An instrument table on a sun tracker is trimmed by two stainless M6 thumb screws at its rear. This part links them: the side screw moves it, and it carries the lift screw. Datum: the side screw's axis, at mid-travel.

- Side screw: horizontal, held in fixed lugs; moves the part 6.2 mm each way.
- Lift screw: vertical, 16 mm in front of the datum; carries 35 N on a collar that is glued to its thread above the part, 26 mm from its knob.
- Frame: a horizontal groove 4 mm high at the datum's height. Its mouth is 25 mm in front, its floor 29.5 mm, at full depth for 15 mm each side of the middle.
- An 18 mm lock nut bears on the right side, another underneath.
- Room: 7.3 mm above, 8.3 mm below and 8.8 mm to each side.

It must not rock when the lift screw is loaded. Outdoors, set rarely, and must still turn after years. 300 a year.

The lift screw's load acts 16 mm ahead of the side screw, so on its thread alone the part would tip. A tongue in the frame's groove stops that: it acts about 27 mm from the side screw, so it takes 35 x 16 / 27 = 21 N.

I saw the block from bright 303 flat bar, mill the tongue, and tap both threads in a jig. Stainless is only passivated, so no coating clogs the M6 threads. But the screws and lock nuts are stainless too, and dry they can gall and seize, and then no longer turn after years. So both screws' threads get anti-seize paste before they go in, which serves the lock nuts too; the lift screw's only on the 25 mm next to its knob, since the collar's glue needs a clean, dry thread. None goes into the lift screw's hole, because the collar's end of the screw passes through it first.

The body is 16 mm wide, 30 mm long and 14 mm high. That fits between the screw's knob and the lug at full travel, and gives both threads more than two diameters of length. The two holes lie 16 mm apart, with 10 mm of metal between them.

The tongue is 3.95 mm thick in the 4 mm groove. It projects 6 mm, enters by 4 mm and stops 0.5 mm short of the floor. Small chamfers of 0.3 mm lead it in. Flat faces at the side and underneath seat the lock nuts.

CAD program (FreeCAD, mm):

```python
"""Trim slider. Its tongue runs in the frame's groove, so that it cannot rock on the side screw.

The origin is the middle of the body without its tongue, 8 mm in front of the side screw's axis; x points right, y to the rear, z up.
FRAME_END, LIFT_Y, SLIDER_Y and TRIM_Y count from the middle of the table.
"""

import FreeCAD as App
import Part
from FreeCAD import Vector

FIT = 0.05  # play of the tongue in its groove
FRAME_END = 70
LIFT_Y = 59
TRIM_THREAD = 6  # stainless on stainless: the screws go in with anti-seize paste
SLIDER, SLIDER_Y = (16, 30, 14), 67
GUIDE_T = 4
GUIDE_LENGTH = 6
GUIDE_LEAD = 0.3
TRIM_LUG = 10
TRIM_Y = FRAME_END + TRIM_LUG / 2
RIGHT = Vector(1, 0, 0)
UP = Vector(0, 0, 1)


def hole(point, way, d, depth):
    return Part.makeCylinder(d / 2, depth, point, way)


width, length, height = SLIDER
tongue_t = GUIDE_T - FIT
front = -length / 2 - GUIDE_LENGTH

body = Part.makeBox(width, length, height, Vector(-width / 2, -length / 2, -height / 2))
tongue = Part.makeBox(width, GUIDE_LENGTH, tongue_t, Vector(-width / 2, front, -tongue_t / 2))
slider = body.fuse(tongue).removeSplitter()

lead_edges = [
    e for e in slider.Edges
    if abs(e.CenterOfMass.y - front) < 1e-6 and abs(e.Length - width) < 1e-6
]
slider = slider.makeChamfer(GUIDE_LEAD, lead_edges)

slider = slider.cut(hole(Vector(0, LIFT_Y - SLIDER_Y, -height / 2), UP, TRIM_THREAD, height))
slider = slider.cut(hole(Vector(-width / 2, TRIM_Y - SLIDER_Y, 0), RIGHT, TRIM_THREAD, width))

result = slider
Part.show(result)
```
